In the head of a roller pump, this part closes the front, carries the shaft's outer bearing and supports the hose on its way in and out. Datum: the shaft's axis; depth is outward from the cabinet's wall, in mm.

The pump's body, 84 wide and reaching 32 below the axis, ends at depth 26. The 10 mm shaft ends at 59; its bearing, 10 x 19 x 5, starts at 46.3. Allow 50 N on it. The rollers sweep 42 across, between cheeks of 38 that end at 43.3.

The 6.4 hose runs at depth 33. It leaves each side downward at 35 degrees, and at 36.5 from the axis its centre is 6 below it. There a gripper presses it down with 5 N. A bed above, 46 deep, lifts 14 so that the hose can be laid in over the front cheek. Two long M4 screws pass through everything at 29.5 each side, 13 below. Salt buffer; 200 a year.

The part has a thick wall and a shaped saddle behind it. A mould would not pay at 200 a year, so it is milled from ABS plate, which buffer doesn't harm.

The wall runs from depth 46.3 to 62, just 0.3 mm in front of the moving bed. The bearing is pressed into an 18.95 mm seat cut from behind; 50 N over 19 x 5 mm is only 0.5 MPa. A 13.6 mm eye lets the shaft through.

Between 26 and 46.3 the saddle fills the space under the hose. Its top follows the hose's underside, 3.2 mm from the centre line, so the grippers press on full support, and a 44 mm clearance leaves the rollers free.

At the middle the wall ends 15.5 mm above the axis. The cheeks reach 19 mm, so the wall doesn't narrow the gap for laying in the hose. Two M4 threads and two dowel holes from behind join it to the body and line up the bearings.

The part in FreeCAD (millimetres):

```python
"""Pump front. The front wall, with the saddle on which the grippers press the hose."""

import FreeCAD as App
import Part
from FreeCAD import Vector
from math import cos, radians, sin, tan

PITCH = {2.5: 0.45, 3: 0.5, 4: 0.7, 5: 0.8, 6: 1, 8: 1.25, 10: 1.5}
CLEAR = {2.5: 2.9, 3: 3.4, 4: 4.5, 5: 5.5, 6: 6.6, 8: 8.5, 10: 10.5}
BEARING = {"6001": (12, 17.1, 28, 8), "6800": (10, 12.9, 19, 5), "684": (4, 5.6, 9, 4)}  # bore, inner ring, outside, width
PUMP_HALF = 42
PUMP_HIP, PUMP_BOTTOM, PUMP_BOTTOM_HALF = -14.5, -32, 25
ARCH = [(9, 15.5), (20, 7), (PUMP_HALF, -3)]
BODY_T = 26
BED_T = 46
PUMP_T = 62
PUMP_GAP = 0.3
HOSE_D = 6.4
TRACK_R, WRAP, EXIT, EXIT_R = 23.6, 62, 35, 20  # the rollers squeeze the two walls of the hose by a fifth
ROTOR_ROOM = 44
SHAFT_EYE = 13.6
PUMP_SEAT = BEARING["6800"][2] - 0.05
THUMB_SCREWS = [(-29.5, -13), (29.5, -13)]
HEAD_SCREWS = [(-16, -24), (16, -24)]
HEAD_DOWELS = [(-24, -20), (24, -20)]


def polar(radius, angle, about=(0, 0)):
    return (about[0] + radius * cos(radians(angle)), about[1] + radius * sin(radians(angle)))


FRONT_BEARING = BED_T + PUMP_GAP


def outline(corners, z):
    """A closed face at height z through corners (x, y, radius)."""
    points, turns = [Vector(x, y, z) for x, y, size in corners], []
    for k, corner in enumerate(corners):
        p, size = points[k], corner[2]
        back = (points[k - 1] - p).normalize()
        on = (points[(k + 1) % len(points)] - p).normalize()
        half = back.getAngle(on) / 2
        leg = size / tan(half)
        middle = p + (back + on).normalize() * (size / sin(half) - size)
        turns.append((p + back * leg, middle, p + on * leg))
    edges = []
    for (start, middle, end), following in zip(turns, turns[1:] + turns[:1]):
        edges.append(Part.Arc(start, middle, end).toShape())
        edges.append(Part.LineSegment(end, following[0]).toShape())
    return Part.Face(Part.Wire(edges))


def both_sides(corners):
    """The right half of an outline and its mirror image."""
    return [*corners, *((-c[0], *c[1:]) for c in reversed(corners))]


def drill(shape, places, d, depth, z, up=False):
    """Holes from height z, downward unless up."""
    for x, y in places:
        way = Vector(0, 0, 1 if up else -1)
        shape = shape.cut(Part.makeCylinder(d / 2, depth, Vector(x, y, z), way))
    return shape


def tap(shape, places, d, depth, z, up=False):
    """Blind metric threads, with the tap drill's run-out beyond them."""
    shape = drill(shape, places, d, depth, z, up)
    return drill(shape, places, d - PITCH[d], depth + 3 * PITCH[d], z, up)


def hose_side(offset):
    """Beside the hose's right half: the top of the rotor, the reverse bend, and the way out. Outward offsets are positive."""
    r, reach = TRACK_R - HOSE_D / 2, PUMP_HALF + 2
    centre = polar(r + EXIT_R, 90 - WRAP)
    bend = [polar(EXIT_R - offset, 270 - a, centre) for a in (WRAP, (WRAP + EXIT) / 2, EXIT)]
    return (0, r + offset), bend, (reach, bend[-1][1] - (reach - bend[-1][0]) * tan(radians(EXIT)))


def below_hose(offset, z):
    """All that lies under a line beside the hose, as a face at height z."""
    top, bend, end = hose_side(offset)
    side = [*bend, end, (end[0], PUMP_BOTTOM - 2)]
    right = [Vector(x, y, z) for x, y in side]
    left = [Vector(-x, y, z) for x, y in side]
    edges = [
        Part.Arc(left[0], Vector(*top, z), right[0]).toShape(),
        Part.Arc(right[0], right[1], right[2]).toShape(),
        *Part.makePolygon([right[2], right[3], right[4], left[4], left[3], left[2]]).Edges,
        Part.Arc(left[2], left[1], left[0]).toShape(),
    ]
    return Part.Face(Part.Wire(edges))


PUMP_LOWER = [(PUMP_BOTTOM_HALF, PUMP_BOTTOM, 1), (PUMP_HALF, PUMP_HIP, 1)]

face = both_sides(PUMP_LOWER + [(*ARCH[2], 1), (*ARCH[1], 8), (*ARCH[0], 1)])
part = outline(face, FRONT_BEARING).extrude(Vector(0, 0, PUMP_T - FRONT_BEARING))
part = part.makeChamfer(0.6, [e for e in part.Edges if e.CenterOfMass.z > PUMP_T - 0.01])

rise = Vector(0, 0, FRONT_BEARING - BODY_T)
saddle = outline(face, BODY_T).extrude(rise)
saddle = saddle.common(below_hose(-HOSE_D / 2, BODY_T).extrude(rise))
saddle = saddle.cut(Part.makeCylinder(ROTOR_ROOM / 2, rise.z, Vector(0, 0, BODY_T)))
part = part.fuse(saddle).removeSplitter()

part = drill(part, [(0, 0)], PUMP_SEAT, BEARING["6800"][3], z=FRONT_BEARING, up=True)
part = drill(part, [(0, 0)], SHAFT_EYE, PUMP_T - FRONT_BEARING, z=PUMP_T)
part = drill(part, THUMB_SCREWS, CLEAR[4], PUMP_T - BODY_T, z=PUMP_T)
part = tap(part, HEAD_SCREWS, 4, 10, z=BODY_T, up=True)
part = drill(part, HEAD_DOWELS, 3.1, 6, z=BODY_T, up=True)

result = part
Part.show(result)
```
